A drone's camera gimbal hangs on rubber dampers. This part is their upper anchor, fixed under the wedge that slides into the hull. Datum: the pan axis; x forward.

- Wedge: 56 mm long, sits on top, M3 threads at x ±18, y ±8.5.
- Dampers: eight, 23 mm across, at 57 mm radius, 19 degrees to either side of each diagonal. Each snaps in by a 10 mm neck with a 3 mm groove; its knob stands 1.5 mm above the groove.
- Four M3 safety screws pass down at 57 mm radius on the diagonals.
- Height: 6 mm between the drum below and the rail above, knobs included. Stay inside the drum's 152 mm circle.
- Load: 90 N downward in a 3 g landing, shared by the dampers.
- The rubber must not be cut.
- 60 a year.

The dampers' grooves ask for a 3 mm sheet, and the 6 mm of height leaves nothing for ribs. Aluminium 6061 is stiff enough flat, and a laser cuts the whole outline with its holes.

The plate is a cross: a 50 mm hub under the wedge and four arms, 16 mm wide, along the diagonals. Each ends in an 18 mm wide piece of rim that holds two dampers with a safety screw between them. The open quarters save weight.

One arm carries 22.5 N. At the hub's edge, 29 mm inside the dampers, that is 650 N·mm on a section modulus of 24 mm³, or 27 MPa, about a tenth of yield.

Laser edges are sharp enough to nick silicone, so the plate is tumbled before anodising. The inside corners have 3 mm radii.

The part in OpenSCAD (millimetres):

```openscad
// Upper plate.

$fn = 96;

SIDES = [-1, 1];  // right, left
CLEAR_3 = 3.4;
WEDGE_SCREWS = [for (sx = SIDES, sy = SIDES) [sx * 18, sy * 8.5]];
PLATE_T = 3;
PLATE_HUB = 50;
PLATE_ARM = 16;
PLATE_RIM = 18;
DAMPER_R = 57;
DAMPER_NECK = 10;
DAMPER_SPREAD = 19;
PLATE_ARMS = [45, 135, 225, 315];
DAMPER_ANGLES = [for (a = PLATE_ARMS, s = SIDES) a + s * DAMPER_SPREAD];
FILLET = 3;

function polar(r, angle) = [r * cos(angle), r * sin(angle)];

// Points from start towards end, without the end point itself
function arc(centre, r, start, end, n = 48) =
    [for (i = [0 : n - 1]) centre + polar(r, start + (end - start) * i / n)];

POSTS = [for (a = PLATE_ARMS) polar(DAMPER_R, a)];

// Curved slot with round ends, centred on +x
module rim(r, width, spread) {
    polygon(concat(
        arc([0, 0], r + width / 2, -spread, spread),
        arc(polar(r, spread), width / 2, spread, spread + 180),
        arc([0, 0], r - width / 2, spread, -spread),
        arc(polar(r, -spread), width / 2, 180 - spread, 360 - spread)
    ));
}

module outline() {
    // Round the inner corners where the arms meet the hub and the rims
    offset(r = -FILLET) offset(delta = FILLET) {
        circle(d = PLATE_HUB);
        for (a = PLATE_ARMS)
            rotate(a) {
                translate([0, -PLATE_ARM / 2]) square([DAMPER_R, PLATE_ARM]);
                rim(DAMPER_R, PLATE_RIM, DAMPER_SPREAD);
            }
    }
}

module holes(d, places) {
    for (p = places)
        translate(p) circle(d = d);
}

linear_extrude(height = PLATE_T)
    difference() {
        outline();
        holes(DAMPER_NECK, [for (a = DAMPER_ANGLES) polar(DAMPER_R, a)]);
        holes(CLEAR_3, concat(WEDGE_SCREWS, POSTS));
    }
```
